We need 120 right rear posts a year for an indoor cabinet in dark, unstained wood. Each carries 800 N. Dimensions in mm from the inner face (outward), front face (back) and floor (up).

The post is flush with the rails 60 outward and 110 back. All rail tenons are 9.8 thick and 30 long.

- Front face: side rail tenons 15 outward, height 35–86; 45 outward, 35–79 and 1782–1815. Side panel 45 outward. Shelf bearers' 10 mm dowels enter 30, 18 outward, 8 below and 14 above 354, 643, 932, 1221, 1510.
- Inner face: back rail tenons 65 back, height 35–60; 95 back, 35–53 and 1756–1804. Back panel 95 back.
- Panels are 9.5 thick and enter 9; they must be free to swell.
- The cabinet's top slides in from behind. It fills heights 1824–1850 out to 29.5; a tongue on its underside, 9.5 thick, reaches 39.5.

Two frames and the sliding top meet in this post. It is a 60 x 110 mm walnut bar, 1850 long, dark enough to need no stain. The router cuts the side frame's joints in one set-up and the back's in another.

Panel grooves are 10 mm wide and 12 deep, so a panel that enters 9 mm has 3 left to swell. Four of the six mortises continue in the same planes, with the same 10 mm width but 31 deep. They run upright, which gives the tenons long grain to glue to.

The head is cut down by 26 mm over the inner 30 mm, and a 10 mm high groove goes on to 40 mm. Both run through the full depth of the post, because the top has to pass from behind and later swell the same way. The outer 30 mm stay at full height and hide the end of the top.

The model, in CadQuery:

```python
"""Right rear post."""

import cadquery as cq

HEIGHT = 1850
POST_W, POST_D = 60, 110  # also the section of the top front rail
FOOT_H = 30  # room under the base rails
BASE_W, BASE_H = 60, 35  # base rails, under the floor
RAIL_W, RAIL_T = 80, 30  # muntin, and top rails at the back and the sides
BOARD = 26  # thickness of shelves, floor, top and doors
SHELVES, SHELF_PITCH = 5, 289
EASE = 1.5  # on the long edges of frames and the front edges of shelves
GROOVE = 10
GROOVE_D = 12
MORTISE_D = 31
BITE = 0.8  # a mortise's round ends close in on the tenon's corners, and so place the rail
SHOULDER, SIDE_SHOULDER, BASE_SHOULDER = 20, 35, 5  # from a rail's edge to its tenon
DOWEL_D = 10
DOWEL_L = 60
DOWEL_ROOM = 1
TOP_TONGUE = 10
CLEAT_DOWELS = (18, -8), (18, 14)  # from the post's inner face and the shelf's underside
SILL = FOOT_H + BASE_H
RAIL_Z = HEIGHT - RAIL_W
TOP_Z = HEIGHT - BOARD  # the top's underside, which lies on the back top rail
BACK_Z = TOP_Z - RAIL_W
GROOVE_X, GROOVE_Y = POST_W - RAIL_T / 2, POST_D - RAIL_T / 2  # panel grooves across a post
LEVELS = [SILL + k * SHELF_PITCH for k in range(SHELVES + 1)]  # undersides of floor and shelves
BORE = DOWEL_L / 2 + DOWEL_ROOM


def twin_tenons(top, groove):
    """Place, bottom and top of a base rail's two tenons, from the floor's underside; a panel's groove runs over the outer one."""
    low = BASE_SHOULDER - BASE_H
    return (BASE_W - GROOVE_X, low, top - BASE_SHOULDER), (GROOVE_X, low, top - max(groove, BASE_SHOULDER))


SIDE_TENONS = twin_tenons(BOARD, GROOVE_D)
BACK_TENONS = twin_tenons(0, GROOVE_D)


def slot_tool(face, place, z0, z1, depth):
    """The upright mortise for a tenon from z0 to z1, or a groove, in a face at the place (x, y)."""
    plane = cq.Plane(origin=(*place, (z0 + z1) / 2), xDir=(0, 0, 1), normal=face)
    return cq.Workplane(plane).slot2D(abs(z1 - z0) - 2 * BITE + GROOVE, GROOVE).extrude(-depth)


def post(y, face):
    """A post with the joints of the side frame in the face at y."""
    body = (
        cq.Workplane("XY")
        .box(POST_W, POST_D, HEIGHT, centered=False)
        .edges("|Z")
        .fillet(EASE)
        .cut(slot_tool(face, (GROOVE_X, y), SILL, RAIL_Z + 2 * GROOVE_D, GROOVE_D))
        .cut(slot_tool(face, (GROOVE_X, y), RAIL_Z + GROOVE_D, HEIGHT - SIDE_SHOULDER, MORTISE_D))
    )
    for x, z0, z1 in SIDE_TENONS:
        body = body.cut(slot_tool(face, (x, y), SILL + z0, SILL + z1, MORTISE_D))
    dowels = (
        cq.Workplane("XZ", origin=(0, y, 0))
        .pushPoints([(x, level + z) for level in LEVELS[1:] for x, z in CLEAT_DOWELS])
        .circle(DOWEL_D / 2)
        .extrude(BORE, both=True)
    )
    return body.cut(dowels)


face = (-1, 0, 0)
part = (
    post(0, (0, -1, 0))
    .cut(slot_tool(face, (0, GROOVE_Y), SILL - 2 * GROOVE_D, BACK_Z + 2 * GROOVE_D, GROOVE_D))
    .cut(slot_tool(face, (0, GROOVE_Y), BACK_Z + GROOVE_D, TOP_Z - SHOULDER, MORTISE_D))
)
for y, z0, z1 in BACK_TENONS:
    part = part.cut(slot_tool(face, (0, POST_D - BASE_W + y), SILL + z0, SILL + z1, MORTISE_D))

# the side top rail's face and groove run on through the post
top = cq.Workplane("XY", origin=(0, 0, TOP_Z))
part = part.cut(top.box(POST_W - RAIL_T, POST_D, BOARD, centered=False))
part = part.cut(top.box(POST_W - RAIL_T + TOP_TONGUE, POST_D, GROOVE, centered=False))

result = part
```
